Needed: the part that carries a split steel wheel on the driven shaft of a small outdoor vehicle, 800 a year.

Datum: the face of the thrust ring behind it, with distances outward in mm.
- Shaft: 11.96 diameter, with a 4 x 4 x 12 key that stands 1.5 proud, centred at 8.75.
- Thrust ring: 17 outside with 0.3 edges. An axle nut presses the part against it with 10 kN, through a 20 mm washer.
- Two rim halves, each 2.5 thick with a 19 bore, their inner face at 12. Six M4 screws on a 48 circle hold them, with nuts 7 across flats and 5 high on the inboard side. The rims must run true, and must not be squeezed by the axle nut.
- The fixed bearing housing ends at 0. It is a tube of 38 outside, with a 29 mouth.
- Torque 10.6 N m; tilting moment 18 N m from sideways skidding.

Three diameters do the work. A 60 mm flange, 8 thick, backs the rims and takes six 4.5 mm holes. An 18.8 mm pilot centres both rim halves. It is 5.5 long against 5 mm of rim, so the axle's washer bears on the pilot and the rims stay free of the nut.

Inboard is a boss of 26 mm. It ends level with the bearing housing, and being smaller than the 29 mm mouth it cannot rub. The flange's back lies 4 mm out from the housing.

6061-T6 bar suits the loads. The thrust ring presses with 10 kN on about 73 mm², after chamfers and keyway, or 137 MPa. The key presses its slot with 10.6 / 0.006 = 1.8 kN over about 12 mm², or 147 MPa.

Pilot, rim face and bore are turned in one chucking, so the wheel runs true to the shaft. The 4 mm keyway is broached right through.

The part in FreeCAD (millimetres):

```python
"""Hub."""

import math
import FreeCAD as App
import Part
from FreeCAD import Vector

CLEAR = {2: 2.4, 2.5: 2.7, 3: 3.4, 4: 4.5, 5: 5.5}  # clearance holes
BEARING_BORE = 12
HUB_KEY = 4
HUB_KEY_ROOM = 1.8
HUB_D = 60
HUB_T = 8
HUB_BOSS_D = 26
HUB_L = 12
LEAD_IN = 0.5
RIM_T = 2.5  # at 2 bar the tyre pushes the halves apart with 2.4 kN
RIM_HOLE_D, RIM_PLAY, HUB_PILOT_L = 19, 0.2, 2 * RIM_T + 0.5  # the hub's pilot centres both rim halves, and the axle's washer bears on it
RIM_PCD, RIM_SCREWS = 48, 6


def on_circle(diameter, count, start=0):
    turns = [math.radians(start + k * 360 / count) for k in range(count)]
    return [(diameter / 2 * math.cos(a), diameter / 2 * math.sin(a)) for a in turns]


RIM_HOLES = on_circle(RIM_PCD, RIM_SCREWS, 180 / RIM_SCREWS)


def circles_at(part, z, *diameters):
    return [e for e in part.Edges if isinstance(e.Curve, Part.Circle) and abs(e.Curve.Center.z - z) < 0.01 and any(abs(2 * e.Curve.Radius - d) < 0.01 for d in diameters)]


length, pilot = HUB_L + HUB_PILOT_L, RIM_HOLE_D - RIM_PLAY
hub = Part.makeCylinder(HUB_BOSS_D / 2, HUB_L)
hub = hub.multiFuse([
    Part.makeCylinder(HUB_D / 2, HUB_T, Vector(0, 0, HUB_L - HUB_T)),
    Part.makeCylinder(pilot / 2, HUB_PILOT_L, Vector(0, 0, HUB_L)),
]).removeSplitter()
hub = hub.cut(Part.makeCylinder(BEARING_BORE / 2, length + 2, Vector(0, 0, -1)))
hub = hub.makeChamfer(LEAD_IN, circles_at(hub, 0, HUB_BOSS_D, BEARING_BORE) + circles_at(hub, HUB_L, HUB_D) + circles_at(hub, HUB_L - HUB_T, HUB_D) + circles_at(hub, length, pilot))
for x, y in RIM_HOLES:
    hub = hub.cut(Part.makeCylinder(CLEAR[4] / 2, length, Vector(x, y, 0)))
hub = hub.cut(Part.makeBox(BEARING_BORE / 2 + HUB_KEY_ROOM, HUB_KEY, length + 2, Vector(0, -HUB_KEY / 2, -1)))

result = hub
Part.show(result)
```
